- Spreads the push of a metal link over the front of the right thigh.
- Datum: where the link starts to bend, and a level 10 mm below its lower edge.
- Link: 4 mm thick. It bends inward through 90° at 58 mm radius, then runs 61 mm straight to a rounded end. Its edges lie at 10 and 40 mm.
- Near the bend's start the link is taller: its upper edge climbs from 40 mm, 15 mm past the datum, to 60 mm, 6 mm before it.
- A webbing panel, 38 mm wide, closes over the link from outside, so link and pad should be flush there.
- The inner cuff, a 25 mm strap sewn under the panel's inner end, leaves the pad at that end.
- The pad is pushed on by hand and comes off for washing.
- Load: 110 N toward the thigh, at every bend, all shift.
- 600 a year.

The link must not be felt through the pad, so most of the thickness goes between it and the leg: 13 mm of foam in all, with the link sunk 4 mm into the outer face and 9 mm left under it. 110 N on the roughly 117 × 30 mm that faces the thigh is 0.03 MPa. Soft cushion foam takes only about 0.005 MPa at 40% squash and would go flat, so the foam must be a firm grade: at 0.03 MPa it may give 40% at most, which leaves 5 mm under the link.

The pad is 50 mm high over most of its length, 10 mm beyond the link at each edge, and runs 14 mm past the link's end. The groove's floor is 30.6 mm wide, 0.3 mm of play a side, and it widens where the link's upper edge climbs. A straight slot would leave the link pressing into foam there. It runs out at the inner end.

A groove round a 90° bend could lock the pad in its mould. I lean the walls along the 45° diagonal of the bend, with 2° of draft, so the mould opens that way and the pad slides onto the link the same way. Moulded foam gives the curve and groove in one step.

The part in FreeCAD (millimetres):

```python
"""Thigh pad R. The link's bend starts at x = 45; y runs up from the datum's level, and z outward from the link's middle."""

import math
import FreeCAD as App
import Part
from FreeCAD import Vector

LINK_T = 4
LINK_W = 30
LINK_BEND = (45, 91, 90)  # its start, its length along the link's middle, and its angle
LINK_BAND = (10, 40)
LINK_REAR_EDGE = [(-15, 112), (-12, 88), (-3, 60), (2, 34), (9, 16), (26, 10)]
LINK_FRONT_EDGE = [(15, 128), (20, 103), (30, 80), (39, 60), (47, 45), (60, 40)]
THIGH_PAD_T, THIGH_PAD_BASE = 13, -3.2  # its widest line, from the link's middle
THIGH_PAD = [(x, top, x, 0, THIGH_PAD_T) for x, top in ((40, 61), (68, 52), (100, 50), (135, 50), (172, 50), (211, 50))]
THIGH_PAD_DRAW, LINK_PLAY, LINK_GROOVE_DRAFT = 45, 0.3, 2  # the pad leaves its mould, and goes on the link, along the diagonal of the bend; its groove's walls lean that way


def running(steps):
    """The running total of these steps, from 0."""
    totals = [0.0]
    for step in steps:
        totals.append(totals[-1] + step)
    return totals


def reached(totals, s):
    """How many of the running totals lie at or before s."""
    return sum(1 for total in totals if total <= s)


def curve(points, first, last):
    """A smooth line through points that leaves and arrives along these unit vectors."""
    steps = [(q - p).Length for p, q in zip(points, points[1:])]
    slopes = [first] + [Vector() for _ in points[2:]] + [last]
    for _ in range(60):  # settles the slopes at which the curvature runs on through each point
        for i in range(1, len(points) - 1):
            a, b = steps[i - 1], steps[i]
            chords = (points[i] - points[i - 1]) * (3 * b / a) + (points[i + 1] - points[i]) * (3 * a / b)
            slopes[i] = (chords - slopes[i - 1] * b - slopes[i + 1] * a) * (0.5 / (a + b))
    poles = [points[0]]
    for i, step in enumerate(steps):
        poles += [points[i] + slopes[i] * (step / 3), points[i + 1] - slopes[i + 1] * (step / 3)]
    poles.append(points[-1])
    spline = Part.BSplineCurve()
    spline.buildFromPolesMultsKnots(poles, [4] + [2] * (len(points) - 2) + [4], running(steps), False, 3)
    return spline.toShape()


def lifted(x, y, h=0):
    """Where a point of the flat blank lies once the link is bent."""
    start, length, angle = LINK_BEND
    s = x - start
    if s <= 0:
        return Vector(x, y, h)
    r = length / math.radians(angle)
    way, rest = min(s, length) / r, max(s - length, 0)
    return Vector(start + (r + h) * math.sin(way) + rest * math.cos(way), y, (r + h) * math.cos(way) - r - rest * math.sin(way))


def sheet(points, low, high, margin=3):
    """The untrimmed bent sheet between two heights, a margin larger than the points of its blank."""
    xs, ys = zip(*points)
    start, length, _ = LINK_BEND
    stations = (min(xs) - margin, start, start + length / 2, start + length, max(xs) + margin)
    a, b, c, d, e = [lifted(x, min(ys) - margin, low) for x in stations]
    f, g, h, i, j = [lifted(x, min(ys) - margin, high) for x in stations]
    section = [
        Part.LineSegment(a, b),
        Part.Arc(b, c, d),
        Part.LineSegment(d, e),
        Part.LineSegment(e, j),
        Part.LineSegment(j, i),
        Part.Arc(i, h, g),
        Part.LineSegment(g, f),
        Part.LineSegment(f, a),
    ]
    face = Part.Face(Part.Wire([line.toShape() for line in section]))
    return face.extrude(Vector(0, max(ys) - min(ys) + 2 * margin, 0))


def between(rows, t):
    """A row on the smooth curve through all rows; t counts rows."""
    k = min(int(t), len(rows) - 2)
    t, b, c = t - k, rows[k], rows[k + 1]
    a = rows[k - 1] if k else [2 * p - q for p, q in zip(b, c)]
    d = rows[k + 2] if k + 2 < len(rows) else [2 * q - p for p, q in zip(b, c)]
    return [q + t * (r - p + t * (2 * p - 5 * q + 4 * r - s + t * (3 * (q - r) + s - p))) / 2 for p, q, r, s in zip(a, b, c, d)]


def cushion(rows, base, shares, nose, full, lean=0.12):
    """A pad on a bent sheet. It rises both ways from the height base by those shares of its thickness (0: flat), and rounds off over nose at its ends."""
    fine = [between(rows, k / 20) for k in range(20 * len(rows) - 19)]
    run = running((math.dist(a[:2], b[:2]) + math.dist(a[2:4], b[2:4])) / 2 for a, b in zip(fine, fine[1:]))
    arc = math.radians(76)
    whole = run[-1] + 2 * nose * (arc - math.sin(arc))
    count, wires = round(whole / 7), []
    for i in range(count + 1):
        d = whole * i / count
        turn = max(arc - min(d, whole - d) / nose, 0)
        s = min(d, whole - d) - nose * (arc - turn) + nose * (math.sin(arc) - math.sin(turn))
        s = s if d < whole / 2 else run[-1] - s
        k = min(reached(run, s), len(run) - 1) - 1
        row = between(rows, (k + (s - run[k]) / (run[k + 1] - run[k])) / 20)
        a, b = Vector(row[0], row[1], 0), Vector(row[2], row[3], 0)
        width = (b - a).Length
        middle, way = (a + b) * 0.5, (b - a) * (1 / width)
        half = width / 2 - min(nose, 0.35 * width) * (1 - math.cos(turn))

        def place(u, h):
            p = middle + way * u
            return lifted(p.x, p.y, base + h)

        origin = place(0, 0)
        normal = (place(half, 0) - place(-half, 0)).cross(place(0, 1) - origin)
        normal.normalize()
        edges = []
        for share in shares:
            high = share * row[4] * math.cos(turn)
            arch = []
            for j in range(121):
                r = math.sin(math.pi * j / 120) ** (2 / full) if 0 < j < 120 else 0
                c = math.cos(math.pi * j / 120)
                p = place((half - lean * abs(high) * r) * math.copysign(abs(c) ** (2 / full), c), high * r)
                if i in (0, count):
                    p = p - normal * (p - origin).dot(normal)
                arch.append(p)
            steps = running((q - p).Length for p, q in zip(arch, arch[1:]))
            points = [arch[0]]
            for j in range(1, 14):
                t = steps[-1] * (0.6 * j / 14 + 0.2 * (1 - math.cos(math.pi * j / 14)))
                n = reached(steps, t) - 1
                points.append(arch[n] + (arch[n + 1] - arch[n]) * ((t - steps[n]) / (steps[n + 1] - steps[n])))
            points.append(arch[-1])
            spline = Part.BSplineCurve()
            spline.interpolate(Points=points, Parameters=[float(j) for j in range(len(points))])
            edges.append(spline.toShape())
        wires.append(Part.Wire(edges))
    return Part.makeLoft(wires, True, False, False, 8)


def link_groove_wall(edge, side):
    """The wall beside the link's upper edge (side -1: its lower one), from that edge on the flat blank."""
    lean = math.radians(side * LINK_GROOVE_DRAFT)
    way = App.Rotation(Vector(0, 1, 0), THIGH_PAD_DRAW).multVec(Vector(0, LINK_T * math.sin(lean), LINK_T * math.cos(lean)))
    foot = [lifted(p.x + LINK_PLAY, p.y + side * LINK_PLAY, -LINK_T / 2) for p in edge.discretize(Number=121)]
    spline = Part.BSplineCurve()
    spline.interpolate(Points=[p - way for p in foot])
    return spline.toShape().extrude(way * 4)


def link_groove():
    """The link's bed in the pad. It widens along the link's front edge, and runs out at the pad's inner end, where the inner cuff leaves."""
    (low, high), end = LINK_BAND, THIGH_PAD[-1][0] + LINK_W
    layer = sheet([(x, y) for x, top, *_ in THIGH_PAD for y in (0, top)], -LINK_T / 2, LINK_T)
    front = [Vector(x, y, 0) for x, y in LINK_FRONT_EDGE]
    upper = Part.Wire([
        curve(front, Vector(0, -1, 0), Vector(1, 0, 0)),
        Part.LineSegment(front[-1], Vector(end, high, 0)).toShape(),
    ])
    lower = Part.LineSegment(Vector(*LINK_REAR_EDGE[-1], 0), Vector(end, low, 0)).toShape()
    for edge, side in ((upper, 1), (lower, -1)):
        pieces, _ = layer.generalFuse([link_groove_wall(edge, side)])
        layer = max(pieces.Solids, key=lambda part: part.Volume)
    return layer


def make_thigh_pad():
    body = cushion(THIGH_PAD, THIGH_PAD_BASE, (-0.6, 0.4), 6, 6)
    return body.cut(link_groove())


result = make_thigh_pad()
Part.show(result)
```
